This is the propeller end of an oil-filled thruster pod for 300 m of salt water; it carries shaft, seals and duct. Distances run forward from its seat on the 58 mm motor housing, whose socket has a 54.5 mm seal bore to -4.8 mm and M54 x 1 to -11; windings 46 mm across reach to -7.5. Inside sit an M28 x 1 bearing retainer (thread at 1.5 to 7 mm), two 10 x 26 x 8 bearings (9 to 25), a circlip (to 26), and a seal cartridge (31 to 49) with M20 x 1 at its inner end and a 21 mm sealing land. The 22.5 mm propeller hub starts at 50. Six 4 mm rods with M3 studs, evenly spaced and leaning 38 degrees forward of radial, pass radius 29.3 mm at 7.5 mm and end 7.5 mm deeper. Loads are 150 N either way along the shaft and 100 N sideways on the duct. A hook spanner with a 5 mm pin tightens it; 400 a year.

Everything that must run true meets here, so I turn it from 316 bar and cut the housing spigot, bearing bore and retainer thread in one chucking. Outside it falls from 60 mm to 23 mm, close to the hub's 22.5, and opens the water's way to the propeller.

The bearings sit in 26 mm H7 against a shoulder with a 22 mm opening, which touches only the outer ring and takes the astern thrust. A 3.5 mm wall with a 10.3 mm shaft hole parts them from the cartridge's bore and clears the circlip. The nose is thin at its mouth, but the pressure is nearly equal on both sides.

Each rod gets a 4.03 mm pilot, reamed over about 7.4 mm, which takes the bending, with an M3 thread below it. These holes are blind, so they need no seals. The spigot has one O-ring groove ahead of its thread. A 5.2 x 4 mm blind hole takes the spanner's pin.

CAD program (CadQuery, mm):

```python
"""Output cone. z is the shaft's axis, toward the propeller; z = 0 lies 6 mm forward of the seat on the motor housing, which is at SEAM_Z."""

import math
import cadquery as cq

POD_D = 60
ROOM_D = 49
NOSE_D, NOSE_Z, CONE_FOOT_Z = 23, 43, 1
LINE_Z, LINE_W = 2.6, 0.7  # the fine seam round the foot of the cone, turned as a notch
HOOK_D, HOOK_DEPTH, HOOK_Z, HOOK_ANGLE = 5.2, 4, -2.5, 270  # for the 5 mm pin of a DIN 1810 B 58-62 hook spanner, on the cone's underside
SEAM_Z = -6
EDGE = 0.3  # broken edges
FIT = 0.05  # play of a spigot, taken off the shaft
GROOVE_W = 2
GROOVE_DEPTH = 1.15
LEAD_IN = 1  # on the diameter and along the bore: wider than the O-ring stands
MOUTH_D = 54.5
JOINT_M = 54
JOINT_GROOVE, JOINT_LAND, JOINT_RELIEF, JOINT_L = 1, 4, 5.5, 10.5  # along the spigot from its shoulder
JOINT_RELIEF_D = 52.4
THRUST_BEARING = (10, 26, 8)
BEARING_Z = 3
BEARING_END_Z = BEARING_Z + 2 * THRUST_BEARING[2]
SHOULDER_D, WALL_Z = 22, 21.5  # shoulders touch the outer rings only; the cone's wall clears the circlip
RETAINER_M = 28
RETAINER_Z = -4.5
RETAINER_THREAD_Z = 1
CONE_FLOOR_Z, CONE_RECESS_D = -11, 29
SHAFT_HOLE_D = 10.3  # through the wall between bearings and seal cartridge: clears the 9.98 mm shaft by 0.16 mm all round
CARRIER_Z = 25
NOSE_BORE = 21
CARRIER_M = 20
CARRIER_THREAD_Z = 31
CARRIER_RELIEF = 1.5
RODS = 6
ROD_SLANT = 38
ROD_ENTRY_R = 29.3
ROD_ENTRY_Z = 1.5
ROD_FLOOR = -7.5
ROD_M = 3
ROD_PITCH = 0.5
ROD_PILOT_D = 4.03  # reamed, two diameters deep: the full rod takes the bending, and the stud only holds it in
PILOT_DRILL_D = 3.9
PILOT_UNREAMED = 0.5
STUD_TAPPED, STUD_DRILLED = 6, 7  # in the cone


def on_rod(s):
    """Radius and z of the point s along a rod."""
    return ROD_ENTRY_R + s * math.cos(math.radians(ROD_SLANT)), ROD_ENTRY_Z + s * math.sin(math.radians(ROD_SLANT))


def rod_places(s):
    """The six places at s along the rods, z pointing outward."""
    r, z = on_rod(s)
    return [cq.Location((0, 0, 0), (0, 0, 1), k * 360 / RODS) * cq.Location((r, 0, z), (0, 1, 0), 90 - ROD_SLANT) for k in range(RODS)]


def radial(angle, r, z):
    """A place on the pod's wall, z pointing outward."""
    return cq.Location((0, 0, 0), (0, 0, 1), angle) * cq.Location((r, 0, z), (0, 1, 0), 90)


def cone_d(z):
    return POD_D + (NOSE_D - POD_D) * (z - CONE_FOOT_Z) / (NOSE_Z - CONE_FOOT_Z)


def spigot(z, way):
    """Outside of a screwed joint, from its shoulder at z: land, O-ring groove, land, relief, thread."""
    land, floor = MOUTH_D - FIT, MOUTH_D - 2 * GROOVE_DEPTH
    steps = [(land, 0), (land, JOINT_GROOVE), (floor, JOINT_GROOVE), (floor, JOINT_GROOVE + GROOVE_W), (land, JOINT_GROOVE + GROOVE_W), (land, JOINT_LAND),
             (JOINT_RELIEF_D, JOINT_LAND), (JOINT_RELIEF_D, JOINT_RELIEF), (JOINT_M, JOINT_RELIEF), (JOINT_M, JOINT_L - 0.7), (JOINT_M - 1.4, JOINT_L)]
    return [(d, z + way * t) for d, t in steps]


def turned(profile):
    """A round piece about z, from the diameters and heights of its half section."""
    return cq.Workplane("XZ").polyline([(d / 2, z) for d, z in profile]).close().revolve(360, (0, 0, 0), (0, 1, 0))


CONE_OUTSIDE = [(NOSE_D, NOSE_Z), (cone_d(LINE_Z + LINE_W), LINE_Z + LINE_W), (cone_d(LINE_Z + LINE_W), LINE_Z), (cone_d(LINE_Z), LINE_Z),
                (POD_D, CONE_FOOT_Z), (POD_D, SEAM_Z + EDGE), (POD_D - 2 * EDGE, SEAM_Z)]
CONE_INSIDE = [(ROOM_D, SEAM_Z - JOINT_L), (ROOM_D, CONE_FLOOR_Z), (CONE_RECESS_D, CONE_FLOOR_Z), (CONE_RECESS_D, RETAINER_Z), (RETAINER_M, RETAINER_Z), (RETAINER_M, RETAINER_THREAD_Z),
               (RETAINER_M + 0.4, RETAINER_THREAD_Z), (RETAINER_M + 0.4, BEARING_Z - 0.5), (THRUST_BEARING[1] + LEAD_IN, BEARING_Z - 0.5), (THRUST_BEARING[1], BEARING_Z - 0.5 + LEAD_IN),
               (THRUST_BEARING[1], BEARING_END_Z), (SHOULDER_D, BEARING_END_Z), (SHOULDER_D, WALL_Z), (SHAFT_HOLE_D, WALL_Z)]
NOSE_THREAD_Z, NOSE_RELIEF_Z, NOSE_RELIEF_D = CARRIER_THREAD_Z + 0.5, CARRIER_Z + CARRIER_RELIEF, CARRIER_M + 0.4
NOSE_INSIDE = [(NOSE_BORE + LEAD_IN, NOSE_Z), (NOSE_BORE, NOSE_Z - LEAD_IN), (NOSE_BORE, NOSE_THREAD_Z), (CARRIER_M, NOSE_THREAD_Z), (CARRIER_M, NOSE_RELIEF_Z),
               (NOSE_RELIEF_D, NOSE_RELIEF_Z), (NOSE_RELIEF_D, CARRIER_Z), (SHAFT_HOLE_D, CARRIER_Z)]


def tapped(m, pitch, z, thread, drilled):
    """A blind tapped hole from z downward, with its drill's point."""
    core = m - pitch
    return [(0, z), (m, z), (m, z - thread), (core, z - thread), (core, z - drilled), (0, z - drilled - 0.3 * core)]


def spanner_hole(d, depth):
    return turned([(0, 0), (d, 0), (d, -depth), (0, -depth - 0.3 * d)])


HOOK = radial(HOOK_ANGLE, POD_D / 2, HOOK_Z)

PILOT_TOP = PILOT_UNREAMED + 12
rod_hole = turned(
    [(0, PILOT_TOP), (ROD_PILOT_D, PILOT_TOP), (ROD_PILOT_D, PILOT_UNREAMED), (PILOT_DRILL_D, PILOT_UNREAMED), (PILOT_DRILL_D, 0)]  # the rod seats on this floor
    + tapped(ROD_M, ROD_PITCH, 0, STUD_TAPPED, STUD_DRILLED)[1:]
)
hook_hole = spanner_hole(HOOK_D, HOOK_DEPTH)

cone = (
    turned(CONE_OUTSIDE + spigot(SEAM_Z, -1) + CONE_INSIDE + NOSE_INSIDE[::-1])
    .edges("%CIRCLE").edges(cq.selectors.RadiusNthSelector(-1)).edges(">Z")  # the foot of the cone
    .fillet(3)
)
for place in rod_places(ROD_FLOOR):
    cone = cone.cut(cq.Workplane(obj=rod_hole.val().moved(place)))
cone = cone.cut(cq.Workplane(obj=hook_hole.val().moved(HOOK)))

result = cone
```
